- Four of these join the folding arms of a spraying drone to its frame: 8,000 a year.
- It passes through a fork with two 10 mm reamed ears, 46 mm over their outer faces and 34.6 mm apart inside.
- Between the ears it turns in two bronze bushes with a 10.02 mm bore.
- One end must take a standard M8 washer (1.6 mm) and lock nut (9.2 mm high, 13 mm across flats).
- Tightening the nut must not squeeze the ears together.
- Load: an estimated 6 kN across the pin at peak thrust, carried by both ears.
- The arm is folded by hand a few times a day, in dust, water and crop chemicals.

The pin must resist wear and rust together, so I use 420 stainless, turned, hardened to 45 HRC and ground to 9.97 mm.

The ground shank is 46.1 mm long, 0.1 mm more than the fork. The washer therefore bears on the shank's shoulder, and the nut can be run up to it while the ears stay free. Inside the shank's 0.3 mm chamfer, the washer with its 8.4 mm bore finds a ring only 0.5 mm wide, about 13.5 mm². The nut is therefore tightened by no more than 5 N·m beyond its running torque, which puts about 3.1 kN, or 230 MPa, on that ring. The 16 N·m or so that is usual for M8 would crush the washer there and press it on the ear.

In double shear each section takes 3,000 N on 78 mm², about 38 MPa. Bending weighs more: with the load spread between the ears, 3,000 N at a lever of 11.5 mm make 34.5 N·m, or about 355 MPa. At 45 HRC the steel yields only above 1,000 MPa. The diameter is thus generous, which also keeps the pressure on the bushes low.

The M8 end is 13 mm long, enough for washer and nut with about 2 mm to spare. A relief 2 mm wide and 6.2 mm across lets the thread run out.

The grinding wheel needs a relief under the head. Without one, the corner left unground there would hold the head off the ear and use up the 0.1 mm, so that the nut squeezes the ears. The shank therefore has a groove 2 mm wide and 9.5 mm across right under the head; it lies within the 5.7 mm thick ear, clear of the bushes. The 3.7 mm of full shank left in that ear press on it with about 81 MPa, which its heat-treated cast aluminium bears, and the groove adds nothing to the pin's bending.

The head is 16 mm across and 3 mm high. Two flats 13 mm apart let the same size of spanner hold it as fits the nut.

CAD program (CadQuery, mm):

```python
"""Hinge pin."""

import cadquery as cq

BOTH = (-1, 1)
PIN_D = 10
FORK_H = 46

PIN_HEAD, PIN_FLATS, PIN_NUT, PIN_THREAD, PIN_RELIEF = (16, 3), 13, 8, 13, (6.2, 2)
PIN_GROOVE = (9.5, 2)  # under the head, where the grinding wheel runs out
PIN_SHANK = FORK_H + 0.1

radius, (head_d, head_h), end = PIN_D / 2 - 0.015, PIN_HEAD, PIN_SHANK + PIN_THREAD

profile = [
    (0, head_h),
    (head_d / 2, head_h),
    (head_d / 2, 0),
    (PIN_GROOVE[0] / 2, 0),
    (PIN_GROOVE[0] / 2, -PIN_GROOVE[1]),
    (radius, -PIN_GROOVE[1]),
    (radius, 0.3 - PIN_SHANK),
    (radius - 0.3, -PIN_SHANK),
    (PIN_RELIEF[0] / 2, -PIN_SHANK),
    (PIN_RELIEF[0] / 2, -PIN_SHANK - PIN_RELIEF[1]),
    (PIN_NUT / 2, -PIN_SHANK - PIN_RELIEF[1]),
    (PIN_NUT / 2, 0.8 - end),
    (PIN_NUT / 2 - 0.8, -end),
    (0, -end),
]
pin = cq.Workplane("XZ").polyline(profile).close().revolve(360, (0, 0), (0, 1))

flats = (
    cq.Workplane("XY")
    .pushPoints([(b * (PIN_FLATS + head_d) / 2, 0) for b in BOTH])
    .rect(head_d, 2 * head_d)
    .extrude(head_h)
)

result = pin.cut(flats)
```
